The plug and leads on top of a rover's wheel motor need a guard against stones. With the motor's axis as datum and lengths taken from the middle of its end cap: the cap is 35 mm across and 17 mm long. A keyed plug, 9 mm wide and 6 mm thick along the axis, stands up from it to 19.5 mm. A 6 mm plate lies above with its underside at 24.5 mm. It has a 9 mm lead hole over the plug and two 3.4 mm screw holes, 12 mm to one side and 4.5 mm either way along the axis.

On left-hand motors those holes lie on the other side. The cap may sit 1.4 mm off and must never touch the guard. To come out, the motor slides inboard 36 mm with its plug in, then drops. Forty a year, in mud and dust.

The motor's way out shapes this piece. The plug slides inboard, so the guard is a U in plan: a 13 mm channel, open below and at the inboard end, with a 4 mm wall across the outboard end. An 11 mm channel would leave the 9 mm plug only 1 mm each side, with the legs' inner edges only 0.25 mm above its top. A cap that sits 1.35 mm off sideways and 0.35 mm high, which is 1.4 mm in all, would then press its plug 0.35 mm into a leg. At 13 mm the plug has 2 mm each side, and still 0.6 mm when the cap sits 1.4 mm off sideways.

Its underside is an arc of 20.5 mm radius, 3 mm clear of the cap, which is about twice the error the cap may have. Over the axis that leaves 4 mm of height under the plate, and more toward the sides of the 31 mm width.

The legs beside the channel are 9 mm wide. At the screws they are nearly 8 mm deep, enough for a 2.9 mm thread-forming screw to bite 7 mm, so no inserts are needed. There are four pilot holes though only two are used, so one shape serves left and right. I print it in PETG on the face that meets the plate; the arc then faces up and needs no support.

The part in OpenSCAD (millimetres):

```openscad
// Motor saddle. Guards the motor's plug and leads, and fits either side. It stands clear of the cap and is open below and at its inner end (-z), so the motor passes with its plug in.

$fn = 192;

TYRE_D = 125;
AXLE_Z = TYRE_D / 2;
PILOT_D = 2.3;
TIP_R = 0.6;  // on the prints' thin edges
SHEET = 6;
FOOT_Z = 100;
SHAFT_OFF = 7;  // the output shaft lies this far below the motor's axis
CAP_D = 35;
CAP_L = 17;
UNDER_PLATE = FOOT_Z - SHEET - AXLE_Z;  // the cross plate's underside, above the shaft
SADDLE_W = 31;
SADDLE_GAP = 3;  // the gap takes the 1.4 mm that the cap may sit off, and the flex of the motor's mount under load
SADDLE_CHANNEL = 13;  // the channel leaves the 9 mm plug 2 mm each side
SADDLE_SCREW_IN = 12;
SADDLE_SCREW_PITCH = 9;
DUCT_D = 9;

top = UNDER_PLATE - SHAFT_OFF;
eps = 0.01;

// Only the lower tips are rounded: the top is cut square after the offsets.
module section() {
    intersection() {
        offset(r = TIP_R) offset(delta = -TIP_R)
            difference() {
                translate([-SADDLE_W / 2, 0]) square([SADDLE_W, top + 3 * TIP_R]);
                circle(d = CAP_D + 2 * SADDLE_GAP);
            }
        translate([-SADDLE_W, 0]) square([2 * SADDLE_W, top]);
    }
}

module saddle() {
    difference() {
        linear_extrude(CAP_L, center = true) section();

        translate([-SADDLE_CHANNEL / 2, -top, DUCT_D / 2 - CAP_L])
            cube([SADDLE_CHANNEL, 2 * top + eps, CAP_L]);

        for (x = [-1, 1] * SADDLE_SCREW_IN, z = [-1, 1] * SADDLE_SCREW_PITCH / 2)
            translate([x, 0, z]) rotate([-90, 0, 0])
                cylinder(d = PILOT_D, h = top + eps);
    }
}

saddle();
```
